- Purpose: keeps a spur pinion on the end of a gearbox shaft. A robot has two such pinions, so 240 are needed a year.
- The pinion has an end recess 46 mm in diameter and 18 mm deep.
- The 32 mm shaft ends 0.5 mm below the recess floor. It has a central M10 thread, 22 mm deep.
- An M10 socket screw with a head 10 mm high and 16 mm across holds the part.
- At one of the two pinions, a fixed plate passes 4 mm beyond the end face.
- Spur teeth give no steady axial load; the pinion must not creep off under reversing torque.
- Greasy surroundings.

The part has to bridge the shaft's end and press on the pinion itself. A plain disc does that, laser-cut from 8 mm S235 and zinc-plated.

At 44 mm across it drops into the 46 mm recess with 1 mm all round and overlaps the 32 mm shaft by 6 mm. Since the shaft ends 0.5 mm short, the disc seats on the pinion and not on the shaft. The thickness uses all the depth there is: 8 mm of disc and 10 mm of screw head fill the 18 mm recess, so nothing stands out toward the fixed plate. The 11 mm hole is the normal clearance for M10. Both faces are alike, so it can't go in the wrong way round.

CAD program (build123d, mm):

```python
"""Pinion washer."""

from build123d import *

CLEAR = {4: 4.5, 5: 5.5, 6: 6.6, 8: 9, 10: 11, 12: 13.5, 16: 17.5}
PINION_RECESS = 46
PINION_WASHER_T = 8
UP = (Align.CENTER, Align.CENTER, Align.MIN)


def holes(spots, d):
    """Through holes along z."""
    with Locations(*spots):
        Hole(d / 2)


def end_washer(d, thickness, screw):
    Cylinder(d / 2, thickness, align=UP)
    holes([(0, 0)], CLEAR[screw])


with BuildPart() as washer:
    end_washer(PINION_RECESS - 2, PINION_WASHER_T, 10)

result = washer.part
```
